- End cap for one wound stator tooth: keeps the winding off the steel and holds it in shape. Twelve teeth, both ends: 480,000 a year.
- Datum: end face of the steel stack, and the motor's axis.
- Tooth: 7 mm wide; yoke begins 32.8 mm from the axis; a 2 mm hole at 34.6 mm locates the cap.
- Coil: 0.7 mm wire, wound under tension between 25.7 and 32.5 mm from the axis. Over the end it builds up 2.8 mm at the inner side and 4 mm at the outer.
- Slot liner: 0.25 mm film between coil and steel on either side of the tooth. It runs 2.2 mm past the stack, between coil and cap.
- Heat pad, 4.3 × 4.9 × 3 mm, lies on the tooth under the coil, centred 29.25 mm out.
- Connection board, at one end of the motor: rests 8.5 mm above the stack; 1.7 mm locating hole 6.4 mm to one side, 33.9 mm out.
- Room: a 30° sector between radii 24.2 and 37.6 mm; the land in the frame that stops the stack sets the outer one.
- 200 V drive; winding at about 130 °C.

At 130 °C, with wire pulling on thin walls, I want a stiff plastic that doesn't creep: PPS with 40% glass. At this number it can only be moulded, parted at the face that lies on the stack.

The wire crosses a bar 3 mm high, as tall as the heat pad, with edges rounded to 0.8 mm so that the enamel isn't nicked. The bar has a 4.4 × 5 mm window for the pad, which leaves 1.3 mm of plastic on either side.

The coil tops out at 5.8 mm on the inner side and 7 mm on the outer. An inner lip of 6.5 mm and two outer posts of 8.5 mm therefore hold every layer. The posts also carry the connection board, and one has a 1.3 mm pin for its hole. A 1.8 mm peg enters the yoke. It only locates the cap; the coil holds it down.

CAD program (FreeCAD, mm):

```python
"""Insulator. The end cap of a tooth; z = 0 lies on the stack."""

import math

import FreeCAD as App
import Part
from FreeCAD import Vector

MOULD_DRAFT = 0.7
PLAY = 0.2  # of a moulded peg or pilot in its hole
YOKE_AT = 32.8  # from the axis to the yoke's flat underside
TOOTH_W = 7
PEG_AT = 34.6
PEG_HOLE = 2
PEG_L = 2.4
LINER_T = 0.25
COIL_INNER = 25.7
CAP_BAR = 3
CAP_EDGE_R = 0.8
CAP_WINDOW = (4.4, 5)
CAP_LIP = (12, 1, 6.5)  # inner coil support: wide, thick, high
CAP_POST = (5.6, 2.2, 8.5)  # outer coil supports
CAP_POST_AT = 5.4
CAP_D = 73.6
CAP_PIN = (1.3, 1.5)
CAP_PIN_AT = (CAP_POST_AT + 1, YOKE_AT + CAP_POST[1] / 2)
TOOTH_MIDDLE = (COIL_INNER + YOKE_AT) / 2
LIP_AT = COIL_INNER - LINER_T


def box_on(x, y, z, width, depth, height):
    """A box centred on x and y, standing on z."""
    return Part.makeBox(width, depth, height, Vector(x - width / 2, y - depth / 2, z))


def rounded_rectangle(x, y, z, width, depth, radius):
    dx = width / 2 - radius
    dy = depth / 2 - radius
    corners = [(x + dx, y + dy), (x - dx, y + dy), (x - dx, y - dy), (x + dx, y - dy)]
    arcs = [
        Part.makeCircle(radius, Vector(cx, cy, z), Vector(0, 0, 1), 90 * i, 90 * (i + 1))
        for i, (cx, cy) in enumerate(corners)
    ]
    edges = []
    for i, arc in enumerate(arcs):
        following = arcs[(i + 1) % 4]
        start = arc.valueAt(arc.LastParameter)
        end = following.valueAt(following.FirstParameter)
        edges += [arc, Part.makeLine(start, end)]
    return Part.Wire(edges)


def drafted_block(x, y, z, width, depth, height, radius):
    """A block with rounded corners that narrows upwards by the mould's draft."""
    inset = height * math.tan(math.radians(MOULD_DRAFT))
    bottom = rounded_rectangle(x, y, z, width, depth, radius)
    top = rounded_rectangle(
        x, y, z + height, width - 2 * inset, depth - 2 * inset, radius - inset
    )
    return Part.makeLoft([bottom, top], True, True)


bar = box_on(0, TOOTH_MIDDLE, 0, TOOTH_W, YOKE_AT - COIL_INNER + 1.4, CAP_BAR)
top_edges = [
    e
    for e in bar.Edges
    if abs(e.CenterOfMass.z - CAP_BAR) < 1e-6
    and abs(abs(e.CenterOfMass.x) - TOOTH_W / 2) < 1e-6
]
bar = bar.makeFillet(CAP_EDGE_R, top_edges)
bar = bar.cut(box_on(0, TOOTH_MIDDLE, 0, *CAP_WINDOW, CAP_BAR))

yoke = box_on(0, YOKE_AT + 3, 0, 2 * CAP_POST_AT + CAP_POST[0], 6, CAP_BAR)
yoke = yoke.common(Part.makeCylinder(CAP_D / 2, CAP_BAR))

lip = drafted_block(0, LIP_AT - CAP_LIP[1] / 2, 0, *CAP_LIP, 0.4)
posts = [
    drafted_block(x, CAP_PIN_AT[1], CAP_BAR, *CAP_POST[:2], CAP_POST[2] - CAP_BAR, 0.5)
    for x in (CAP_POST_AT, -CAP_POST_AT)
]
pin = Part.makeCylinder(CAP_PIN[0] / 2, CAP_PIN[1], Vector(*CAP_PIN_AT, CAP_POST[2]))
peg = Part.makeCylinder((PEG_HOLE - PLAY) / 2, PEG_L, Vector(0, PEG_AT, -PEG_L))

result = bar.multiFuse([yoke, lip, *posts, pin, peg]).removeSplitter()
Part.show(result)
```
